- Job: the fixed jaw that holds a branch of up to 35 mm while a pruner's blade shears past it.
- Datum: centre bolt axis and the face the blade slides on; x forward, z up.
- Blade: 5 mm thick, convex edge of 46 mm radius centred at (47.5, 8) when shut, reaching 78 mm. It opens 57° upwards.
- Centre bolt: M10 × 1, screwed in from the blade's side to set the play. Its full thread starts 1.5 mm inside the face; a 5 mm locknut goes behind.
- Holder: flange flush with the sliding face. Two 6 mm shoulder screws at (−85.5, −29) and (−55.5, −29) reach 5.5 mm in; their threads end 9.5 mm further on and carry a 1.2 mm washer and 6.2 mm nut. Under the tang, from x = −95 to −45, the holder's sleeve and its root fillet rise to 34.5 mm below the datum.
- Keep clear below: links and a pin move 43 mm or more below the datum, up to 32 mm ahead of it.
- Load: 210 N m from the blade, at worst on the tip.
- Outdoors; 20,000 a year.

The worst case is a branch caught on the tip: 210 N m at 80 mm is 2.6 kN. At the bottom of the cradle, where the arm is about 11 mm deep, simple bending gives about 2.6 kN × 33 mm/130 mm³ = 660 MPa, and the inside of the curve sees more. That calls for forged and hardened 42CrMo4, 7 mm thick; the stress is to be confirmed by test.

The cradle is a 37 mm radius hollow that draws the branch in towards the bolt. The edge overlaps the shut blade by about 2.5 mm at the tip. The sliding face is ground and left uncoated.

The M10 × 1 thread is cut while the steel is soft. A 10.5 mm relief, 2.5 mm deep, gives the bolt's thread room to move in as wear is taken up, and leaves 4.5 turns engaged.

The tang's holes are 6.1 mm, and its 7 mm thickness leaves the nuts their full thread. The outline has 5° of forging draft. A short spur stands behind the bolt.

CAD program (CadQuery, mm):

```python
"""Hook, drawn flat: x forward and y up from the centre bolt's axis, the sliding face at z = 0 and the steel at negative z."""

import cadquery as cq

M10 = 10
FORGE_DRAFT = 5
CENTRE_X = 733
CENTRE_Z = 51
HOOK_T = 7
HOOK = [(-36, 21.5, 2.4), (-16, 11, 5), (-40, -15.5, 45), (-79, -15.5, 6), (-94, -21, 3), (-94, -34, 3), (-45, -34, 10), (-3, -14, 12),
        (39.5, -56, 57), (79.5, -33.5, 3), (81.5, -24, 1.7), (40, -42.5, 37), (19.5, -8, 22), (19.5, 21.5, 20.5)]
HOOK_EDGE_R = 1
HOOK_RELIEF = (10.5, 2.5)
TANG_HOLE_D = 6.1
HOLDER_X = 638
HEAD_SCREW_AT = 9.5
HEAD_SCREW_PITCH = 30
HEAD_SCREW_Z = 22
HEAD_SCREWS = [HEAD_SCREW_AT, HEAD_SCREW_AT + HEAD_SCREW_PITCH]
TANG_HOLES = [(HOLDER_X + x - CENTRE_X, HEAD_SCREW_Z - CENTRE_Z) for x in HEAD_SCREWS]


def outline(corners):
    """A face inside a ring of rounded corners."""
    points = [c[:2] for c in corners]
    face = cq.Sketch().polygon(points + points[:1])
    for x, y, radius in corners:
        face = face.reset().vertices(cq.selectors.NearestToPointSelector((x, y, 0))).fillet(radius)
    return face.reset()


result = (
    cq.Workplane("XY")
    .placeSketch(outline(HOOK))
    .extrude(-HOOK_T, taper=FORGE_DRAFT)
    .faces("<Z")
    .edges()
    .fillet(HOOK_EDGE_R)
    .pushPoints([(0, 0)])
    .cboreHole(M10, HOOK_RELIEF[0], HOOK_RELIEF[1])
    .pushPoints(TANG_HOLES)
    .hole(TANG_HOLE_D)
)
```
